A rotary table has whole-degree lines round the rim of its platter. A fixed pointer is needed to read them.

1. The seat is a machined cylindrical face on the body, 75.5 mm radius, spanning 16° each side of the pointer.
2. Two M4 cap screws with 7 mm heads enter it radially, 7.5° each side of the pointer. Their height is the datum.
3. The seat runs from 11 mm below to 16 mm above the datum.
4. The platter's rim has a 75 mm radius and begins 16 mm above the datum. Its lines start at that lower edge and rise at least 2.5 mm. The rim turns and must not be touched.
5. For zeroing, the pointer must shift at least half a degree each way.
6. Chips and coolant reach it, and the reading edge must stay clean and bright.

A thin strip wrapped on the seat does the whole job. It is laser-cut from 1 mm stainless sheet, which needs no coating in coolant, and rolled to a 75.5 mm inner radius.

The plate is 35 mm wide and 19 mm high, so it lies fully on the seat. From its upper edge a 5 mm wide pointer rises to a tip 17 mm above the screws. That overlaps the start of the degree lines by 1 mm. As the seat's radius is 0.5 mm larger than the rim's, the pointer stands clear of the turning platter by the same amount.

Two slots, 11 x 4.5 mm, take the M4 screws. They allow about 1 mm of shift either way, or 0.8° at this radius, which covers the half degree needed for zeroing. The 7 mm screw heads span the slots and clamp the plate wherever it is set. Small notches flank the pointer's base.

The model, in FreeCAD:

```python
"""Index plate."""

import FreeCAD as App
import Part
from FreeCAD import Vector

CLEAR = {4: 4.5, 5: 5.5, 6: 6.6, 8: 8.5}
INDEX_R = 75.5
INDEX_T = 1
INDEX_W = 35
INDEX_H = 19
INDEX_SLOT_X = 7.5
INDEX_SLOT_L = 11
POINTER_W, POINTER_SHOULDER, POINTER_TIP, NOTCH_W, NOTCH_DEEP = 5, 12.5, 17, 3, 1.5


def slot(y):
    r = CLEAR[4] / 2
    y0 = y - INDEX_SLOT_L / 2
    y1 = y + INDEX_SLOT_L / 2
    a, b = Vector(-5, y0 + r, -r), Vector(-5, y1 - r, -r)
    c, d = Vector(-5, y1 - r, r), Vector(-5, y0 + r, r)
    wire = Part.Wire([
        Part.LineSegment(a, b).toShape(),
        Part.Arc(b, Vector(-5, y1, 0), c).toShape(),
        Part.LineSegment(c, d).toShape(),
        Part.Arc(d, Vector(-5, y0, 0), a).toShape(),
    ])
    return Part.Face(wire).extrude(Vector(10, 0, 0))


def index_blank():
    blank = Part.makeBox(10, INDEX_W, INDEX_H, Vector(-5, -INDEX_W / 2, -INDEX_H / 2))
    corners = [e for e in blank.Edges if abs(e.BoundBox.XLength - 10) < 0.01]
    blank = blank.makeFillet(2.5, corners)

    notch_w = POINTER_W + 2 * NOTCH_W
    blank = blank.cut(Part.makeBox(10, notch_w, 2 * NOTCH_DEEP,
                                   Vector(-5, -notch_w / 2, INDEX_H / 2 - NOTCH_DEEP)))

    pointer = Part.makePolygon([
        Vector(-5, -POINTER_W / 2, 0),
        Vector(-5, POINTER_W / 2, 0),
        Vector(-5, POINTER_W / 2, POINTER_SHOULDER),
        Vector(-5, 0, POINTER_TIP),
        Vector(-5, -POINTER_W / 2, POINTER_SHOULDER),
        Vector(-5, -POINTER_W / 2, 0),
    ])
    blank = blank.fuse(Part.Face(pointer).extrude(Vector(10, 0, 0))).removeSplitter()

    for y in (-INDEX_SLOT_X, INDEX_SLOT_X):
        blank = blank.cut(slot(y))
    return blank


base = Vector(-INDEX_R, 0, -INDEX_W)
plate = index_blank().common(Part.makeCylinder(INDEX_R + INDEX_T, 2 * INDEX_W, base))
plate = plate.cut(Part.makeCylinder(INDEX_R, 2 * INDEX_W, base))

result = plate
Part.show(result)
```
